The lift mast of our painting robot is open along both sides, where a carriage runs at up to 500 mm/s. We need a guard for each side that keeps fingers and paint mist out, 400 a year.

Take the rear face of the mast's steel upright as zero, and heights from the floor. The guard fixes to the upright's flat outer side, which begins 5 mm ahead of zero, as the tube's edges are rounded. The upright ends at 1735 mm, under the mast's cap. Covers in front come no closer than 10 mm ahead of zero. A dust cover closes the back, its outer face 66 mm behind zero, but for a slot of 34 mm beside each guard, in which the platform's gussets run. The carriage passes 39 to 55 mm behind zero, and its edge runs 3 mm inside the plane of the upright's side. The deck is at 850 mm and the mast's head ends at 1750 mm.

The guard's rear edge also carries a self-adhesive brush strip on its inner face, to cover the slot. People may lean on it with 50 N.

A flat strip of 2 mm DC01 closes each side without a bend. It is 75 mm wide: 9 mm laps the upright for welding, 4 mm of it on the flat, and 66 mm stands free to meet the dust cover's plane. The covers in front leave only 1 mm, so the weld runs behind, in the groove along the tube's rounded edge. It runs from 820 mm, which is 30 mm below the deck so that no gap opens there, up to 1750 mm.

The free edge must not touch the carriage 3 mm away. If 50 N at the edge is shared by about 130 mm of length, it bends 50 × 71³ / (3 × 210,000 × 87) = 0.3 mm, counted from the flat.

From behind, the brush stops mist but not a finger, so the robot's lidars must stop the lift before a hand gets there. As built they cannot do so everywhere: both are blind to a part of the robot's right side, from where a hand can reach round the guard into the slot. A third safety lidar must watch that part, and until it does, the right side must be fenced off while the lift runs.

The rear corners and the upper front one are rounded to 3 mm, since hands pass them. The front edge runs straight up, 9 mm ahead of zero, and its rounding begins only at 1747 mm, above the mast's cap. A slant there, 37 mm wide and 50 mm high, would leave a three-cornered gap between the upright, the cap and the cut, 17 mm wide and 23 mm high, and let mist and fingertips in beside the carriage's way. Laser cutting gives the outline directly. One flat shape serves both sides. It is powder coated after it has been welded to the mast.

The model, in CadQuery:

```python
"""Mast guard. z is the height from the floor; y points to the rear, and the upright's rear face is at y = -20."""

import cadquery as cq

SHEET = 2  # thickness
DECK_Z = 850
RIDGE_Y = -30
COLUMN_BACK = 46
HEAD_TOP = 1750

guard = (
    cq.Workplane("YZ")
    .polyline([
        (RIDGE_Y + 1, DECK_Z - 30),
        (COLUMN_BACK, DECK_Z - 30),
        (COLUMN_BACK, HEAD_TOP),
        (RIDGE_Y + 1, HEAD_TOP),
    ])
    .close()
    .extrude(SHEET)
    .edges("|X")
    .edges(">Y or >Z")
    .fillet(3)
)

result = guard
```
